Under the lower bearing of a turbomolecular pump, an opening has to be closed against the atmosphere, with 0.1 mbar or less inside, and opened again whenever the bearing is renewed. Measured from the seating face, which lies in a Ø77 recess 7 mm above the pump's mounting plane, the housing offers a Ø48 bore, four M4 threads 7.5 mm deep on a 64 mm circle, and a 2 mm O-ring in a rebate 1.5 mm deep and 53.6 mm across that is open to the bore. Inside, a nut 20.8 mm across its corners spins at 54,000 rpm and ends 1 mm above the seating face, and three fixed screw heads of 5.5 mm on a 37 mm circle come down to 2.8 mm above it; 200 caps are needed a year.

The cap has to seal, clear a spinning nut and stay above the mounting plane. It is a plain disc with a spigot, turned from 6061 and drilled.

The plate is 4 mm thick. With screw heads 2.2 mm high, 0.8 mm remains of the 7 mm below the seat. Air presses on it with 0.1 × π × 26.8² = 226 N, which bends the plate to only about 6 MPa.

The 47.9 mm spigot centres the cap and forms the O-ring's inner wall. It is 2.5 mm high, so its straight part covers the whole 1.5 mm rebate and its end stays 0.3 mm below the fixed screw heads. A 24 mm recess, cut down to the level of the seat, gives the nut 1.6 mm a side and 1 mm below. The plate meets the housing metal to metal, which fixes the O-ring's squeeze at 25%. The four 4.5 mm holes lie outside the seal, so the screws need none of their own.

The model, in CadQuery:

```python
"""Bottom cap."""

import cadquery as cq

SLIP = 0.025
EDGE = 0.4  # chamfer
CLEAR = {3: 3.4, 4: 4.5, 5: 5.5}  # clearance holes by thread
CAP_R = 38
CAP_T = 4
CAP_BORE_R = 24
CAP_SPIGOT_H = 2.5
CAP_SCREW_R = 32
CAP_SCREWS = 4
CAP_RECESS_D = 24  # room for the shaft's nut

CAP_OUTSIDE = [(CAP_R - EDGE, -CAP_T), (CAP_R, EDGE - CAP_T), (CAP_R, 0), (CAP_BORE_R - 2 * SLIP, 0),
               (CAP_BORE_R - 2 * SLIP, CAP_SPIGOT_H - EDGE), (CAP_BORE_R - 2 * SLIP - EDGE, CAP_SPIGOT_H)]

cap = (
    cq.Workplane("XZ")
    .polyline([(0, -CAP_T), *CAP_OUTSIDE, (0, CAP_SPIGOT_H)])
    .close()
    .revolve(360, (0, 0), (0, 1))
)
cap = (
    cap.copyWorkplane(cq.Workplane("XY"))
    .polarArray(CAP_SCREW_R, 45, 360, CAP_SCREWS)
    .circle(CLEAR[4] / 2)
    .cutBlind(-CAP_T)
)
cap = (
    cap.copyWorkplane(cq.Workplane("XY", origin=(0, 0, CAP_SPIGOT_H)))
    .circle(CAP_RECESS_D / 2)
    .cutBlind(-CAP_SPIGOT_H)
)

result = cap
```
